This is the fixed right half of an unmanned aircraft's tailplane. Take the leading edge and the aircraft's centreline as datums. The tail's centre piece ends at 162 mm with a symmetric section of 149 mm chord, about 20 mm thick; a 10 mm tube sticks out of it to 228 mm, 29 mm behind the leading edge. The tip ends at 360 mm, up to 9 mm deep in a fin, held by two M4 screws 27 and 48 mm behind the leading edge. An elevator from 169 to 343 mm turns ±20° on a 2 mm wire, 96 mm back. Its servo, 23 x 12 mm, comes on a plate of 34 x 49 mm in the underside, centred 41 mm ahead of the wire at 269 mm. Two servo leads come out of the centre piece 16 mm behind the leading edge; one runs to this servo, the other enters the fin 68 mm behind that edge. Expect 15 N of lift at mid-span and 20 N sideways on the fin, 60 mm above the tailplane. Two are needed a year.

At the root the loads add up to 15 x 0.1 + 20 x 0.06 = 2.7 N m. The 10 mm tube takes this, so the piece mainly has to grip the tube and hold its shape. Printed PA12 does both without a mould.

The skin is about 1.3 mm. A 5 mm root rib and a 10 mm rib at the tube's end hold the bore, which is 10.3 mm for a glue line. Over some 60 mm between them, 2.7 N m become about 45 N on each rib.

The last 12 mm at the tip are solid round the bores, 5 mm wide, for the fin screws' threaded inserts. Behind, a round cove about the wire has a radius 0.6 mm larger than the section's half thickness, and the wire's holes are 2.3 mm.

The servo lies flat, because only then does it fit a 20 mm section. Its bay has a thickened frame, into which the plate's screws cut their threads. Bores of 10 mm through the ribs pass the leads, and more of them let the powder out.

The part in CadQuery (millimetres):

```python
"""Stabiliser right, built as the left one and mirrored. x forward, y to the left, z up.

The origin is on the aircraft's centreline, 713 mm ahead of the leading edge and 482 mm below the middle of the section.
"""

import math
import cadquery as cq


def between(a, b, share):
    return a + (b - a) * share


PILOT = 1.7  # for thread-forming screws in nylon
BOND = 0.15  # glue line; it takes up the scatter of printed and laser-cut pieces
PLAY = 0.3  # between printed pieces
EDGE, WALL = 1.4, 1.2  # thickness of trailing edges; the skins of wing and tail are a tenth thicker than WALL
HINGE_GAP = 0.6
STAB_LE, STAB_TE, STAB_Z, STAB_THICK, STAB_ROOT, STAB_TIP, ELEVATOR_X = -713, -862, 482, 0.13, 162, 360, -809
JOINER_X, JOINER_D, JOINER_HALF, STAB_LANE_X = -742, 10, 228, -729
FIN_SCREW_X = (-740, -761)
FIN_SCREW_Z = 481
FIN_LANE_X = -781
MICRO = dict(length=22.8, width=12.2, ears=32.3, down=15.9, axis=6.1, plate=15, link=46, wire=2)
ELEVATOR_SPAN = (169, 343)  # ends short of the rudder's swing
HINGE_WIRE_START = 163
SERVO_AT = 268

CHORD_STEPS = [1 - math.cos(math.radians(7.5 * k)) for k in range(13)]


def half_thickness(x):
    """A symmetric four-digit aerofoil with a blunt trailing edge."""
    chord = STAB_LE - STAB_TE
    s = min(max((STAB_LE - x) / chord, 0), 1)
    return 5 * STAB_THICK * chord * (0.2969 * math.sqrt(s) - 0.126 * s - 0.3516 * s ** 2 + 0.2843 * s ** 3 - 0.1036 * s ** 4) + s * EDGE / 2


def section(y):
    """A workplane across the span; negative extrusions run toward the tip."""
    return cq.Workplane("XZ", origin=(0, y, STAB_Z))


def aerofoil(y, xs, skin=0):
    upper = [(x, half_thickness(x) - skin) for x in xs]
    lower = [(x, -t) for x, t in reversed(upper)]
    knots = list(range(len(xs)))
    return section(y).spline(upper, parameters=knots).lineTo(*lower[0]).spline(lower, parameters=knots).close()


def block(x0, x1, y0, y1, z0, z1):
    return cq.Workplane(origin=(x0, y0, z0)).box(x1 - x0, y1 - y0, z1 - z0, centered=False)


nose_radius = half_thickness(ELEVATOR_X)
cove_front = ELEVATOR_X + nose_radius + HINGE_GAP + 1.6


def panel_room(y0, y1):
    """The hollow of the stabiliser, back to the cove."""
    xs = [between(STAB_LE - 4, cove_front, share) for share in CHORD_STEPS[::2]]
    return aerofoil(y0, xs, WALL * 1.1).extrude(y0 - y1)


# The servo's room; its hatch is on the underside
middle = ELEVATOR_X + MICRO["link"] + MICRO["axis"] - MICRO["length"] / 2
bay_x0, bay_x1 = middle - MICRO["ears"] / 2 - 1.2, middle + MICRO["ears"] / 2 + 1.2
bay_y0, bay_y1 = SERVO_AT - MICRO["down"] - 1.3, SERVO_AT + MICRO["plate"] + 3.4
bay_depth = MICRO["width"] / 2 + PLAY
hatch_z = STAB_Z - bay_depth  # the hatch's inner face
lap = 7

# The thickening round the servo's bay
bay_frame = block(bay_x0 - 1.6, bay_x1 + 1.6, bay_y0 - lap - 1.6, bay_y1 + lap + 1.6, STAB_Z - 40, hatch_z + 6.5)

stab = aerofoil(STAB_ROOT, [between(STAB_LE, STAB_TE, s) for s in CHORD_STEPS]).extrude(STAB_ROOT - STAB_TIP)
stab = stab.cut(panel_room(STAB_ROOT + 5, JOINER_HALF - 8))
stab = stab.cut(panel_room(JOINER_HALF + 2, STAB_TIP - 12).cut(bay_frame))

# A round cove about the hinge, open behind for the elevator
r = nose_radius + HINGE_GAP
y0, y1 = ELEVATOR_SPAN[0] - 1, ELEVATOR_SPAN[1] + 1
behind_hinge = (
    section(y0)
    .moveTo(ELEVATOR_X, -r)
    .threePointArc((ELEVATOR_X + r, 0), (ELEVATOR_X, r))
    .lineTo(ELEVATOR_X, 30)
    .lineTo(ELEVATOR_X - 120, 30)
    .lineTo(ELEVATOR_X - 120, -30)
    .lineTo(ELEVATOR_X, -30)
    .close()
    .extrude(y0 - y1)
)
stab = stab.cut(behind_hinge)

# Joiner, hinge wire and lanes
joiner = section(STAB_ROOT).center(JOINER_X, 0).circle(JOINER_D / 2 + BOND).extrude(-(JOINER_HALF - STAB_ROOT + 0.5))
hinge_hole = section(HINGE_WIRE_START).center(ELEVATOR_X, 0).circle(MICRO["wire"] / 2 + BOND).extrude(HINGE_WIRE_START - STAB_TIP - 1)
lanes = (
    section(STAB_ROOT)
    .pushPoints([(x, 0) for x in (STAB_LANE_X, -765, -790)])
    .circle(5)
    .extrude(-(JOINER_HALF - STAB_ROOT + 4))
)
stab = stab.cut(joiner).cut(hinge_hole).cut(lanes)

# The fin's lane and screws
fin_lane = section(STAB_TIP).center(FIN_LANE_X, 0).circle(5).extrude(14)
fin_screws = section(STAB_TIP).pushPoints([(x, FIN_SCREW_Z - STAB_Z) for x in FIN_SCREW_X]).circle(2.5).extrude(13)
stab = stab.cut(fin_lane).cut(fin_screws)

# The servo's bay, its hatch and the hatch's screws
servo_room = block(bay_x0, bay_x1, bay_y0, bay_y1, STAB_Z - 40, STAB_Z + bay_depth)
hatch = block(bay_x0, bay_x1, bay_y0 - lap, bay_y1 + lap, STAB_Z - 40, hatch_z)
hatch_screws = (
    cq.Workplane(origin=(0, 0, hatch_z))
    .pushPoints([(middle, bay_y0 - 3.5), (middle, bay_y1 + 3.5)])
    .circle(PILOT / 2)
    .extrude(7)
)
stab = stab.cut(servo_room).cut(hatch).cut(hatch_screws)

result = stab.mirror("XZ")
```
